This part closes the tail end of a 102 mm motor on a tracked carrier, holds the rotor's tail bearing and carries a brake. From the motor tube's end face, positive into the motor: the tube has an 82 mm bore and four M4 threads on a 46.75 mm radius. The 6201 bearing (32 x 10 mm) lies from -1.7 to 8.3 mm and must be free to shift a little endways. A 71 mm brake of 4 Nm seats at -6 mm, with three M3 screws on a 32 mm radius, and the 10 mm shaft tail passes through to it. A cover with an 84 mm bore meets the part at -4 mm. A sensor ring board with three M2.5 holes at 25 mm radius sits at 9.5 mm facing the rotor, and windings begin at 14 mm, beyond 26 mm radius. Make 400 a year; it gets hot.

Everything here is round and must share one axis, so I turn it from 6061 bar, which also carries the brake's heat to the outside.

A 102 mm flange, 4 mm thick, is clamped between tube and cover. A spigot 2 mm long on each side centres it in the tube and centres the cover on it. A 58 mm boss runs in to 9.5 mm and does two jobs: it holds the bearing and offers its end face to the sensor board, with three blind M2.5 threads. It stops 4.5 mm short of the windings.

The bearing's seat is 11.5 mm deep for a 10 mm ring, with 0.3 mm left at its floor for the shaft to grow. Behind it a 26 mm opening clears the inner ring and the shaft.

The M3 holes go through 8 mm of web. A 3.5 mm hole beside the brake lets its wires into the motor.

The model, in build123d:

```python
"""End bell. Z points into the motor, and the end face of the motor tube, the brief's zero, lies at z = 69."""

import math
from build123d import *

LEAD = 0.5  # lead-in chamfer of bores, spigots and shaft ends
CLEAR = {2.5: 2.7, 3: 3.4, 4: 4.5, 6: 6.6, 8: 9, 10: 11}  # clearance holes
PITCH = {2.5: 0.45, 3: 0.5, 4: 0.7, 6: 1, 8: 1.25, 10: 1.5, 16: 2}  # coarse threads
BEARINGS = {"6201": (12, 32, 10), "6202": (15, 35, 11), "6204": (20, 47, 14), "6205": (25, 52, 15), "6305": (25, 62, 17)}
DRAFT = 1.5
RELIEF_D = {"6201": 26, "6202": 28, "6204": 38}
CAN = (69, 127)
CAN_D = 102
CAN_BORE = 82
CAN_SCREW_R = 46.75
BELL, BELL_FLANGE, BELL_BOSS_D, TAIL_BEARING = (63, 78.5), 4, 58, 67
BRAKE_SCREW_R = 32
BRAKE_WIRE = (38, 30, 3.5)
BRAKE_CAP_BORE = 84
HALL_SCREW_R = 25
HALL_SCREW_TURN = 60
HALL_THREAD = 6
HALL_DRILL = 8


def polar(radius, angle):
    return radius * math.cos(math.radians(angle)), radius * math.sin(math.radians(angle))


def ring(radius, count, start=0):
    return [polar(radius, start + 360 * k / count) for k in range(count)]


def lean(depth, angle=DRAFT):
    """What a draft angle takes off over a depth."""
    return abs(depth) * math.tan(math.radians(angle))


def half_section(points, blends=(), radius=0):
    """A closed outline of (radius, z) to revolve about Z; the corners listed in blends are rounded."""
    with BuildSketch(Plane.XZ) as section:
        Polygon(*points, align=None)
        if blends:
            fillet([v for v in section.vertices() if any(math.dist((v.X, v.Y), points[k]) < 1e-6 for k in blends)], radius)
    return section.sketch


def stepped(steps, lead=LEAD):
    """The outline of a shaft from its steps (diameter, from, to), with a lead-in on each outer corner."""
    points = []
    for k, (d, start, end) in enumerate(steps):
        r = d / 2
        before, after = (steps[j][0] / 2 if 0 <= j < len(steps) else 0 for j in (k - 1, k + 1))
        points += [(r - lead, start), (r, start + lead)] if r - before > lead else [(r, start)]
        points += [(r, end - lead), (r - lead, end)] if r - after > lead else [(r, end)]
    return points


def tapped(size, thread, drill):
    """A blind tapped hole that runs down from z = 0, with its drill's point."""
    core = round(size - PITCH[size], 1) / 2 if size > 2.5 else 1.025
    with BuildPart() as hole:
        revolve(half_section([(0, 0), (size / 2, 0), (size / 2, -thread), (core, -thread), (core, -drill), (0, -drill - lean(core, 20))]), Axis.Z)
    return hole.part


CAP_SCREWS = ring(CAN_SCREW_R, 4, 45)
BELL_STEPS = [(BRAKE_CAP_BORE - 0.1, BELL[0], CAN[0] - BELL_FLANGE), (CAN_D, CAN[0] - BELL_FLANGE, CAN[0]), (CAN_BORE - 0.04, CAN[0], CAN[0] + 2), (BELL_BOSS_D, CAN[0] + 2, BELL[1])]
BELL_INSIDE = [(BEARINGS["6201"][1] / 2 + LEAD, BELL[1]), (BEARINGS["6201"][1] / 2, BELL[1] - LEAD), (BEARINGS["6201"][1] / 2, TAIL_BEARING), (RELIEF_D["6201"] / 2, TAIL_BEARING), (RELIEF_D["6201"] / 2, BELL[0])]
BRAKE_SCREWS, HALL_SCREWS = ring(BRAKE_SCREW_R, 3), ring(HALL_SCREW_R, 3, HALL_SCREW_TURN)

with BuildPart() as bell:
    revolve(half_section([*stepped(BELL_STEPS), *BELL_INSIDE]), Axis.Z)
    for places, d in ((CAP_SCREWS, CLEAR[4]), (BRAKE_SCREWS, 3), ([polar(*BRAKE_WIRE[:2])], BRAKE_WIRE[2])):
        with Locations(places):
            Hole(d / 2)
    with Locations([(*at, BELL[1]) for at in HALL_SCREWS]):
        add(tapped(2.5, HALL_THREAD, HALL_DRILL), mode=Mode.SUBTRACT)

result = bell.part
```
